We need the insulating insert that a plug closes over in a 415 V, 32 A socket. Depths are from the socket's mouth.

The plug bottoms on its face at depth 3, and its shroud fits round 45.7 to 48.2 mm. Pins enter on a 25 mm circle: earth 8 mm at the bottom, three phases of 6 mm. Behind them stand brass sleeves: phases 8.8 mm across from depth 18, earth 10.8 mm from 12.5. From depth 49 they widen to 10 and 12 mm. They may slide forward 0.4 mm, and a 150 N pull on the plug lands on this part.

It stands on a floor at depth 49, 2.5 mm thick, with holes of 13.3 mm and, for earth, 15.3 mm. The rear cover's sockets continue these to depth 54.7. Two screws, 2.9 mm with 5.5 mm heads, are driven from the front at radius 20.5, at 130° and −45°. Flame-retardant, warm in service; 100,000 a year.

Warm contacts pull on this part for years, so it is glass-filled PA6 V0, injection moulded. A solid 47 mm plug would sink and cool slowly. Instead a thin face disc carries four tubes, joined by webs and ribs.

Each tube has a lip 0.4 mm in front of its sleeve, which takes the pull. The phase entries narrow to 7.6 mm, then to 6.7 at the lip: a 6 mm pin enters, an 8 mm earth pin doesn't.

The tubes seat on the floor and shut its holes. Spigots of 13 and 15 mm go on through to depth 54.5, which lengthens the path from live metal to the well. The 15 mm one fits only the earth hole.

Two feet 2.5 mm thick take the screws. Notches in the disc, 9.5 and 11 mm wide, let screws and driver down to them. Two slides free the room between disc and feet.

The part in CadQuery (millimetres):

```python
"""Carrier. Face disc, four ribbed chamber tubes that seat on the floor and shut its holes, and a foot under each notch."""

from math import cos, radians, sin, tan
import cadquery as cq

DRAFT, WALL = 0.6, 2.5
SLOPE = tan(radians(DRAFT))
INSERT_R = 23.5
POLE_R = 12.5
PHASE_PIN, EARTH_PIN = 6, 8
POLES = {0: PHASE_PIN, 90: PHASE_PIN, 180: PHASE_PIN, 270: EARTH_PIN}
FACE = 3
FLOOR = FACE + 46  # room for a shroud 45 long
FLOOR_BACK = FLOOR + WALL
SLEEVE_FRONT = {PHASE_PIN: 18, EARTH_PIN: 12.5}  # earth makes first
FLOAT = 0.2
DISC_BACK, RIB, ENTRY_R, ENTRY = 5.2, 2, 6.7, (1.6, 0.7)
ENTRY_END = {pin: front - 2 * FLOAT for pin, front in SLEEVE_FRONT.items()}  # its lip stops the sleeve
CHAMBER = (3.3, 4.6)
CHAMBER_OUT = 10
SPIGOT = 7
CHAMBER_END = FLOOR_BACK + 3
NOTCHES, NOTCH_ROOT = {125: 11, -45: 9.5}, 16.2
SCREW_R = 20.5
SCREW_HOLE = 3.2
SCREW_ANGLES = 130, -45  # under the notches


def across(depth):
    """The plane across the socket at a depth."""
    return cq.Workplane("XY", origin=(0, 0, -depth))


def polar(radius, angle):
    return radius * cos(radians(angle)), radius * sin(radians(angle))


def turned(*profile):
    """A round body from (radius, depth) corners."""
    return (
        cq.Workplane("XZ")
        .polyline([(r, -depth) for r, depth in profile])
        .close()
        .revolve(360, (0, 0, 0), (0, 1, 0))
    )


def post(radius, root, tip):
    """A round post or core pin that narrows by the draft from its root to its tip."""
    return turned((0, root), (radius, root), (radius - abs(tip - root) * SLOPE, tip), (0, tip))


web_r = POLE_R * cos(radians(45))
ribs = (
    across(DISC_BACK)
    .polarArray((INSERT_R + POLE_R) / 2, 0, 360, 4)
    .rect(INSERT_R - POLE_R, RIB)
    .extrude(DISC_BACK - FLOOR, taper=DRAFT)
)
webs = (
    across(DISC_BACK)
    .polarArray(web_r, 45, 360, 4)
    .rect(WALL, POLE_R)
    .extrude(DISC_BACK - FLOOR, taper=DRAFT)
)

carrier = post(INSERT_R, DISC_BACK, FACE)
for angle, wide in NOTCHES.items():  # notches let a driver down to the carrier screws
    carrier = carrier.cut(
        across(FACE)
        .center(*polar(INSERT_R + wide, angle))
        .slot2D(2 * (INSERT_R + wide - NOTCH_ROOT), wide, angle)
        .extrude(FACE - DISC_BACK)
    )
carrier = carrier.faces(">Z").edges().fillet(0.3)
carrier = carrier.union(ribs).union(webs)

# feet
feet = turned((web_r, FLOOR), (web_r, FLOOR - WALL - 0.4), (SCREW_R - 3, FLOOR - WALL), (INSERT_R, FLOOR - WALL), (INSERT_R, FLOOR))
for side in (1, -1):
    feet = feet.cut(
        cq.Workplane("XY")
        .center(side * INSERT_R / 2, side * INSERT_R / 2)
        .rect(INSERT_R, INSERT_R)
        .extrude(-FLOOR)
    )
feet = feet.cut(
    cq.Workplane("XY")
    .pushPoints([polar(SCREW_R, angle) for angle in SCREW_ANGLES])
    .circle(SCREW_HOLE / 2)
    .extrude(-CHAMBER_END)
)
carrier = carrier.union(feet)

for angle, pin in POLES.items():
    hole, throat, front, back, spigot = [(pin + over) / 2 for over in (*ENTRY, *CHAMBER, SPIGOT)]
    entry = [(hole, FACE + 3)] if pin == EARTH_PIN else [(ENTRY_R - 0.1, FACE + 0.3), (ENTRY_R - 0.3, FACE + 5), (hole, FACE + 5.3)]
    place = (*polar(POLE_R, angle), 0)
    tube = post((pin + CHAMBER_OUT) / 2, DISC_BACK, FLOOR)
    seat = turned((0, FLOOR), (spigot, FLOOR), (spigot - 0.05, CHAMBER_END - 1), (spigot - 0.4, CHAMBER_END), (0, CHAMBER_END))
    bore = turned((0, FACE), (ENTRY_R + 0.2, FACE), *entry, (throat, ENTRY_END[pin]), (front, ENTRY_END[pin]),
                  (back, CHAMBER_END), (0, CHAMBER_END))
    carrier = (
        carrier.union(tube.translate(place))
        .union(seat.translate(place))
        .cut(bore.translate(place))
    )

result = carrier
```
